- One of two side plates that hold a rubber track's drive, idler and road wheels.
- Datum: drive axle centre, 112 above soil, on the belt's middle plane. Positions are rearward / above soil; "out" is from that plane.
- Drive: M16 axle with flats 13 apart; its sleeve ends 53 out. The hub's radius is 58. Torque 50 N m peak, shared by two plates.
- Idler: 15 mm axle, sliding from 590 to 620 / 112; its shims end 22.5 out.
- An M8 tension screw, 41 out at 112, pulls forward on the plate behind the idler: 663 N, 1,330 N at full recoil.
- Road wheel axles, 8 mm: 208 and 378 / 91.5. The wheels, 110 in diameter, turn outside the plate, 29 to 53 out.
- M10 frame screws with 45 mm spacers between the plates: 185, 299, 413 / 155; 299, 448 / 97.
- Guide strip, M5: 158, 253, 338, 423 / 88.
- Belt lugs leave 49 to 175 above soil free. Mud. 40 a year.

The plate must stand 22.5 mm out along the idler and wheels but 53 at the wide hub. One folded sheet does both: two bends jog it outward by 30.5 mm over a length of 55. I use 4.76 mm S235, laser cut.

The web runs from 77 to 170 mm above soil, inside the lugs' free space. Two long windows open it. A hole with flats 13.2 apart stops the drive axle from turning; at peak torque the axle nuts' grip has to help.

At the rear a third bend makes a tab for the tension screw, drilled after bending. The idler slides in a 15.3 mm slot just ahead of it, and that is the weak section: 28.7 x 4.76 mm remain. At full recoil the screw's line lies 16.1 mm from the web's middle, so 1,330 x 16.1 / 108 + 1,330 / 137 = about 207 N/mm². Yield is 235, which leaves little reserve.

The part in build123d (millimetres):

```python
"""Track plate left. The plate on the +x side of a track: straight past idler and road wheels, jogged out round the hub drive.

X is out from the belt's middle plane, Y rearward and Z up; the origin is on the soil, 243 behind the drive axle.
"""

import math
from build123d import *

HEAVY = 4.76
CLEAR = {3: 3.4, 4: 4.5, 5: 5.5, 6: 6.6, 8: 9, 10: 11}
SILL_KEYHOLES = (-58, 56, 170)
BELT_T = 12
BELT_LUG = 25
TEETH, TOOTH_PITCH, BELT_PITCHES = 15, 33, 52
WHEEL_R = 75  # sprocket and idler, under the belt
AXLE_Z = WHEEL_R + BELT_T + BELT_LUG
DRIVE_Y = -243
IDLER_Y = DRIVE_Y + (BELT_PITCHES - TEETH) * TOOTH_PITCH / 2
ROLLER_D = 110
ROLLER_Y = (-35, 135)
ROLLER_Z = BELT_T + BELT_LUG + ROLLER_D / 2 - 0.5  # the wheels sink into the rubber
PLATE_U = 22.5
FORK_U = 53
PLATE_Z, JOG_Y = (77, 170), (-105, -160)
PLATE_WINDOWS, PLATE_WINDOW_Z = [(-25, 45), (70, 190)], (112, 140)
TAB_Y, TENSION_U, TENSION_TRAVEL = IDLER_Y + 45, 41, (-20, 10)  # forward to fit the belt, back to tension it
SKID_SCREWS = [(y, 88) for y in (-85, 10, 95, 180)]
TRACK_BOLTS = [(y, 155) for y in SILL_KEYHOLES] + [(y, 97) for y in (SILL_KEYHOLES[1], 205)]
AXLE_THREAD = 16
AXLE_FLATS = 13
HANGING = (Align.CENTER, Align.CENTER, Align.MAX)


def tan(angle):
    return math.tan(math.radians(angle))


def outline(points, plane=Plane.XY):
    """A polygon; a third number at a corner rounds it."""
    with BuildSketch() as sketch:
        Polygon(*[p[:2] for p in points], align=None)
        for x, y, r in (p for p in points if len(p) == 3):
            fillet(sketch.vertices().sort_by_distance((x, y, 0))[0], r)
    face = sketch.face()
    return plane * (face if face.normal_at().Z > 0 else -face)


def drill(face, points, d, depth):
    with Locations(face), Locations(*points):
        Cylinder(d / 2, depth, align=HANGING, mode=Mode.SUBTRACT)


def fold(t, r, base, *flanges):
    """Folded sheet: a base and its flanges, each a polygon of mould-line corners (a fourth number rounds one).

    The metal lies on the side from which the base runs anticlockwise; a flange's first edge lies on an earlier polygon's edge.
    """
    def normal(points):
        return sum((a.cross(b) for a, b in zip(points, points[1:] + points[:1])), Vector()).normalized()

    def inward(points, a, along):
        way = normal(points).cross(along)
        return way if way.dot(sum(points, Vector()) / len(points) - a) > 0 else -way

    def on_line(points, a, along):
        return [k for k, p in enumerate(points) if (p - a).cross(along).length < 1e-4]

    def set_back(points, ends, a, way, by):
        for k in ends:
            nxt = next(points[j % len(points)] for j in (k - 1, k + 1) if j % len(points) not in ends)
            points[k] += (nxt - points[k]) * (by - (points[k] - a).dot(way)) / (nxt - points[k]).dot(way)

    sheets = [base, *flanges]
    lines = [[Vector(p[:3]) for p in sheet] for sheet in sheets]
    flats, normals, bends = [list(points) for points in lines], [normal(lines[0])], []
    for child, points in enumerate(lines[1:], 1):
        a, along = points[0], (points[1] - points[0]).normalized()
        parent = next(k for k in range(child) if len(on_line(lines[k], a, along)) == 2)
        ends, n = on_line(lines[parent], a, along), normals[parent]
        u, v = inward(lines[parent], a, along), inward(points, a, along)
        angle, inside = (-u).get_angle(v), v.dot(n) > 0
        axis = (-u).cross(v).normalized()
        normals.append(n.rotate(Axis((0, 0, 0), axis), angle))
        by = (r + t * inside) * tan(angle / 2)
        set_back(flats[parent], ends, a, u, by)
        set_back(flats[child], [0, 1], a, v, by)
        bends.append((parent, ends, child, a, along, a + u * by, Axis(a + u * by + n * (r + t if inside else -r), axis), angle))
    for sheet, points, n in zip(sheets, flats, normals):
        plane = Plane(points[0], z_dir=n)
        extrude(outline([(*tuple(plane.to_local_coords(p))[:2], *given[3:]) for p, given in zip(points, sheet)], plane), t, dir=n)
    for parent, ends, child, a, along, start, axis, angle in bends:
        spans = [sorted((flats[k][i] - a).dot(along) for i in pair) for k, pair in ((parent, ends), (child, (0, 1)))]
        p, q = start + along * max(s[0] for s in spans), start + along * min(s[1] for s in spans)
        revolve(Face(Wire.make_polygon([p, q, q + normals[parent] * t, p + normals[parent] * t])), axis, angle)


u, f, (low, high), z = PLATE_U, FORK_U, PLATE_Z, AXLE_Z
neck, tip, tab = 22, DRIVE_Y - 30, TENSION_U + 13
web = [(JOG_Y[0], low), (220, low), (320, z - neck), (TAB_Y, z - neck), (TAB_Y, z + neck), (320, z + neck), (200, high), (JOG_Y[0], high)]
with BuildPart() as plate:
    fold(HEAVY, 5, [(u, *p) for p in web],
         [(u, JOG_Y[0], low), (u, JOG_Y[0], high), (f, JOG_Y[1], high), (f, JOG_Y[1], low)],
         [(f, JOG_Y[1], low), (f, JOG_Y[1], high), (f, JOG_Y[1] - 25, high), (f, tip, z + 22, 14), (f, tip, low, 14)],
         [(u, TAB_Y, z - neck), (u, TAB_Y, z + neck), (tab, TAB_Y, z + neck, 4), (tab, TAB_Y, z - neck, 4)])
    face = Plane.YZ.offset(u + HEAVY)
    drill(face, TRACK_BOLTS, CLEAR[10], HEAVY)
    drill(face, [(y, ROLLER_Z) for y in ROLLER_Y], 8.2, HEAVY)
    drill(face, SKID_SCREWS, 5, HEAVY)
    with BuildSketch(face):
        with Locations((IDLER_Y + sum(TENSION_TRAVEL) / 2, z)):
            SlotCenterToCenter(TENSION_TRAVEL[1] - TENSION_TRAVEL[0], 15.3)
        for start, end in PLATE_WINDOWS:
            with Locations(((start + end) / 2, sum(PLATE_WINDOW_Z) / 2)):
                SlotOverall(end - start, PLATE_WINDOW_Z[1] - PLATE_WINDOW_Z[0])
    extrude(amount=-HEAVY, mode=Mode.SUBTRACT)
    with BuildSketch(Plane.YZ.offset(f)), Locations((DRIVE_Y, z)):  # takes the drive's torque by the axle's flats
        Circle(AXLE_THREAD / 2 + 0.15)
        Rectangle(2 * AXLE_THREAD, AXLE_FLATS + 0.2, mode=Mode.INTERSECT)
    extrude(amount=HEAVY, mode=Mode.SUBTRACT)
    drill(Plane.XZ.offset(HEAVY - TAB_Y), [(TENSION_U, z)], CLEAR[8], HEAVY)

result = plate.part
```
